Needed: the pinion for the third mesh of a small servo, to turn in two bushes. Datum is the top of the lower bush's flange; z is up.

- Lower bush: bore 1.0 mm, 1.0 long, below the datum. Upper bush: bore 1.5 mm, from z = 3.25 to 5.05. Both are sintered bronze. End float is 0.1.
- It drives a wheel of module 0.3, 39 teeth, shift -0.5, 20° pressure angle, at 7.05 mm centres, between z = 1.2 and 2.95. Tooth force is 56 N at stall, for seconds.
- A brass wheel is fixed to it from below, seated from z = 0 to 1.0, bringing about 70 mN m at that load.
- About 1,300 rpm, greased.
- Play in the bushes adds to free play at the output, so keep it near 0.02 mm.

Seven-millimetre centres leave just 8 teeth, with a root circle of 1.95 mm. Bored for a 1 mm pin, the pin would bend at some 640 MPa under 56 N. Made solid, the same bending is below 100 MPa over the root section and about 130 MPa where the lower journal begins. So the pinion is cut on its own shaft.

The journals are 0.98 and 1.48 mm, ground after hardening to hold 0.02 mm of play. The upper one is 1.7 long. The toothed body is 3.15 long, which leaves the 0.1 of float between the bushes.

Teeth are hobbed right through. The lowest 1.0 mm is turned to 2.7 mm and chamfered, and there they key the brass wheel. A shift of +0.5 thickens their roots. The material is case-hardened 16MnCr5, because the flanks are small for the load and bear stall only briefly.

The part in CadQuery (millimetres):

```python
"""Second pinion. Too small for a bore: it is cut on its own shaft."""

import math
import cadquery as cq

LEAD_IN, FINE_LEAD_IN = 0.3, 0.15  # the fine one where a wall or seat is under 1
MESH_3 = (0.3, 8, 39, 0.5)
TOPPING = 0.1  # pinions are shifted out and topped, wheels are shifted in
PRESSURE_ANGLE, BACKLASH = 20, 0.01  # with the play in the bearings of the whole gear train, 0.7 degrees of lash at the servo's output


def pinion(mesh):
    return mesh[0], mesh[1], mesh[3]


def tip_d(gear):
    module, count, shift = gear
    return module * (count + 2 + 2 * shift) - (TOPPING if shift > 0 else 0)


def root_d(gear):
    module, count, shift = gear
    return module * (count - 2.5 + 2 * shift)


END_PLAY = 0.1
HOOD_BUSH = (1, 2, 1, 2.8, 0.15)  # bore, outside, length, flange, its thickness; under the second gear
OUTER_BUSH = (1.5, 2.5, 1.8, 3.2, 0.2)  # over the second gear
JOURNAL_PLAY = 0.02
SECOND_L = 3.15
SECOND_FACE = 1.5
SECOND_SEAT_D = 2.7
CUP_DEPTH = 0.5
SECOND_SEAT_L = SECOND_FACE - CUP_DEPTH


def polar(r, angle):
    return r * math.cos(math.radians(angle)), r * math.sin(math.radians(angle))


def teeth(gear):
    """Involute outline with a tooth on +X."""
    module, count, shift = gear
    alpha = math.radians(PRESSURE_ANGLE)
    pitch = module * count / 2
    base, root, tip = pitch * math.cos(alpha), root_d(gear) / 2, tip_d(gear) / 2
    thick = module * (math.pi / 2 + 2 * shift * math.tan(alpha)) - BACKLASH

    def half(r):
        roll = math.acos(base / max(r, base))
        return math.degrees(thick / 2 / pitch + math.tan(alpha) - alpha - math.tan(roll) + roll)

    radii = [root + (tip - root) * k / 4 for k in range(5)]
    step = 360 / count
    outline = cq.Workplane("XY").moveTo(*polar(root, -half(root)))
    for k in range(count):
        mid = k * step
        rise = [polar(r, mid - half(r)) for r in radii]
        fall = [polar(r, mid + half(r)) for r in radii[::-1]]
        outline = (
            outline.spline(rise[1:], includeCurrent=True)
            .threePointArc(polar(tip, mid), fall[0])
            .spline(fall[1:], includeCurrent=True)
            .threePointArc(polar(root, mid + step / 2), polar(root, mid + step - half(root)))
        )
    return outline.close()


def stepped_pinion(gear, length, seat_d, seat_l):
    """A pinion whose teeth are turned down and chamfered at the lower end, where they key its wheel."""
    seat, tip = seat_d / 2, tip_d(gear)
    turned_off = (
        cq.Workplane("XZ")
        .polyline([(seat - LEAD_IN, 0), (tip, 0), (tip, seat_l), (seat, seat_l), (seat, LEAD_IN)])
        .close()
        .revolve(360, (0, 0, 0), (0, 1, 0))
    )
    return teeth(gear).extrude(length).cut(turned_off)


LOWER_JOURNAL = (HOOD_BUSH[0] - JOURNAL_PLAY, HOOD_BUSH[2])
UPPER_JOURNAL = (OUTER_BUSH[0] - JOURNAL_PLAY, OUTER_BUSH[2] - END_PLAY)

lower_journal = (
    cq.Workplane("XY")
    .circle(LOWER_JOURNAL[0] / 2)
    .extrude(-LOWER_JOURNAL[1])
    .faces("<Z")
    .edges()
    .chamfer(FINE_LEAD_IN)
)
upper_journal = (
    cq.Workplane("XY", origin=(0, 0, SECOND_L))
    .circle(UPPER_JOURNAL[0] / 2)
    .extrude(UPPER_JOURNAL[1])
    .faces(">Z")
    .edges()
    .chamfer(LEAD_IN)
)

result = (
    stepped_pinion(pinion(MESH_3), SECOND_L, SECOND_SEAT_D, SECOND_SEAT_L)
    .union(lower_journal)
    .union(upper_journal)
)
```
